Four pins inside the neck of a grit cup lock it into slots in the lid. Please design the pin.

Radii are from the cup's axis. The neck is 1 mm aluminium sheet, 40.5 mm inside and 41.5 outside, with a 3.1 mm hole for each pin. The lid's skirt hangs inside the neck and thins toward its foot; where the pins bear on it, it runs from 36.9 to 38.9 mm. Its slots are 5.8 mm high, with ramps that the pins slide along at every refill. Outside the neck the lid has a lip, whose lower edge is 4 mm above the pin's axis; the pin must pass under it as the cup goes up.

If the gun's nozzle blocks, air in the cup pushes it down. With the weight of the full cup and the push of its gasket, that makes about 76 N on each pin with the gun upright. The pins mustn't work loose in the thin wall, and grit is always present. At four a cup, that makes 80,000 a year.

At 80,000 a year, and with a head to close on thin sheet, this is a cold-headed shoulder rivet in C10C steel, zinc plated and set from outside the cup.

The inner part is 5 mm across and 5 mm long. It reaches in to a radius of about 35.4 mm, right through the skirt, so the ramp bears on its full thickness, about 2 mm there. In the slot it has 0.8 mm of play. Its end is rounded by 0.5 mm.

A 3.1 mm neck fills the hole, and the 5 mm shoulder rests on the inside of the wall. The set head outside is 4.4 mm across and only 1 mm high. It rises 2.2 mm above the axis, well under the lip. Shoulder and head grip the sheet from both sides, which keeps the pin from rocking.

Under 76 N the neck sees about 10 MPa in shear and, with the load 2.6 mm inside the wall, some 68 MPa in bending. The sheet sees about 25 MPa in bearing at the hole's edge.

The load also bends the sheet round the shoulder. It acts 3.1 mm from the middle of the sheet, which makes 236 N mm, and for a flat plate 3 x 236 / (π x 2.5 x 1²) gives about 90 MPa. The neck's free rim, only 4.8 mm above the pin's axis, raises that. The cup's 3003-H14 yields at about 145 MPa, so the sheet is the weak spot: load a trial cup to 76 N a pin, and see that no pin tilts or loosens.

The model, in FreeCAD:

```python
"""Bayonet pin, drawn with its head set.

The origin is on the pin's own axis, at the shoulder, 40.44 mm from the cup's axis.
+Z points outward through the cup's wall.
"""

import FreeCAD as App
import Part
from FreeCAD import Vector

CUP_T = 1
RIVET_HEAD_D = 4.4
RIVET_HEAD = 1
STUD_D = 5
STUD_L = 5
RIVET_D = 3.1
RIVET_GRIP = CUP_T + 0.06

stud = Part.makeCylinder(STUD_D / 2, STUD_L, Vector(0, 0, -STUD_L))
bottom_edges = [e for e in stud.Edges if e.BoundBox.ZMax < -STUD_L / 2]
stud = stud.makeFillet(0.5, bottom_edges)

rivet = Part.makeCylinder(RIVET_D / 2, RIVET_GRIP)

head = Part.makeCylinder(RIVET_HEAD_D / 2, RIVET_HEAD, Vector(0, 0, RIVET_GRIP))
top_edges = [e for e in head.Edges if e.BoundBox.ZMin > RIVET_GRIP + RIVET_HEAD / 2]
head = head.makeFillet(0.5, top_edges)

result = stud.fuse(rivet).fuse(head).removeSplitter()
Part.show(result)
```
